A glass oven door needs a metal border that frames the view and covers the glass's edge.

Datum: the door's front plane and its outline, 595 wide x 474 mm high.

- Outer pane: 589 x 468 x 4 mm, centred in the outline, its face 2 mm behind the front plane.
- Bonding tape on the glass: 25 mm wide and 1.4 thick, starting 10 mm in from the outline, along the sides and the bottom only.
- Handle: spans 236 mm to each side of centre, near the top.
- The top edge between the sides must stay open for the door's air outlet.
- Wiped often, touched with wet hands, and seen at eye level next to a brushed stainless fascia.
- No load but cleaning. No edge may cut a finger or catch a cloth.
- 100,000 a year.

The fascia beside it is brushed stainless, so this is too: 430 grade, 0.6 mm, kept under film while it is worked. With 1.4 mm of tape, that fills the 2 mm between front plane and glass exactly.

The tape runs along three sides, and the trim follows it as a U, 44 mm wide. That covers the tape's inner edge, at 35 mm, and stays clear of the handle. It is blanked as a U, drawn and trimmed in one piece, so there are no mitres to join or polish.

A 6 mm rim turns back over the full thickness of the pane's edge. The inner border slopes down over its last 4 mm and ends 0.2 mm off the glass, so a cloth slides off it easily, but meets a step of 0.8 mm on its way back. The front edge is rounded by 1.8 mm. The draw is shallow, which suits this steel and keeps the brushed face even.

Left square, the cut edges of the lip, the rim's back and the legs' upper ends could cut a finger or catch a cloth. So all cut edges are deburred and rounded by 0.2 mm with abrasive brushes, which is one more operation, after trimming and with the film still on. The model leaves this small rounding out. A cloth on its way back still meets the lip's step, but rides over its rounded edge, and is too thick for the 0.2 mm gap beneath.

Square corners would still be points, even with their edges rounded. So the lip's two upper corners are rounded by 2 mm as seen from the front, and the rim's two back corners, where it ends beside the top opening, by 2 mm as seen from above.

The model, in CadQuery:

```python
"""Door trim. The door's front plane lies at y = -40 and faces -Y; its outline is centred on x = 0 and runs from z = 3 to 477."""

import cadquery as cq

WIDTH, BOTTOM, TOP, FRONT = 595, 3, 598, -40
FASCIA_H = 115
DOOR_GAP = 6
FASCIA_BOTTOM = TOP - FASCIA_H
DOOR_TOP = FASCIA_BOTTOM - DOOR_GAP
TRIM_W = 44
TRIM_T = 0.6
TRIM_D = 6
TRIM_LIP = 4
TRIM_R = 12
CORNER_R = 2  # where lip and rim end at the top opening
PANE_Y, PANE_EDGE = FRONT + 2, 3
PANE_TOP = DOOR_TOP - PANE_EDGE


def upright_plane(y, z=0):
    """A sketch plane as seen from the front."""
    return cq.Workplane("XZ", origin=(0, y, z))


def rounded_rect(width, height, radius):
    return cq.Sketch().rect(width, height).vertices().fillet(radius)


def trim_form(inset):
    height, lip_y = DOOR_TOP - BOTTOM, PANE_Y - TRIM_T - 0.2
    form = (
        upright_plane(FRONT + inset, BOTTOM + height / 2)
        .placeSketch(rounded_rect(WIDTH - 2 * inset, height - 2 * inset, 3 - inset))
        .extrude(inset - TRIM_D)
        .faces("<Y")
        .edges()
        .fillet(3 * TRIM_T - inset)
    )
    # the lip slopes down to the glass
    outer = rounded_rect(
        WIDTH - 2 * (TRIM_W - TRIM_LIP), height + 2 * TRIM_LIP, TRIM_R + TRIM_LIP
    )
    inner = rounded_rect(WIDTH - 2 * TRIM_W, height, TRIM_R)
    lip = (
        upright_plane(FRONT + inset, BOTTOM + TRIM_W + height / 2)
        .placeSketch(outer, inner.moved(cq.Location(cq.Vector(0, 0, FRONT - lip_y))))
        .loft(ruled=True)
    )
    return form.cut(lip)


opening = (
    upright_plane(FRONT, BOTTOM + TRIM_W + WIDTH / 2)
    .placeSketch(rounded_rect(WIDTH - 2 * TRIM_W, WIDTH, TRIM_R))
    .extrude(-TRIM_D)
)
top_notch = (
    upright_plane(FRONT, PANE_TOP)
    .center(0, 10 / 2)
    .rect(WIDTH - 2 * (TRIM_W - TRIM_LIP), 10)
    .extrude(-TRIM_D)
)

# rounds the lip's upper corners, as seen from the front
lip_corners = cq.selectors.BoxSelector(
    (TRIM_W - WIDTH / 2 - 1, FRONT, PANE_TOP - 1),
    (WIDTH / 2 - TRIM_W + 1, FRONT + TRIM_D, PANE_TOP + 1),
)
cutter = opening.union(top_notch).edges("|Y").edges(lip_corners).fillet(CORNER_R)

# all cut edges are deburred and rounded by 0.2, which is not drawn
trim = trim_form(0).cut(trim_form(TRIM_T)).cut(cutter)
# the rim's back corners beside the top opening, as seen from above
trim = trim.edges("|Z").edges(">Z").fillet(CORNER_R)

result = trim
```
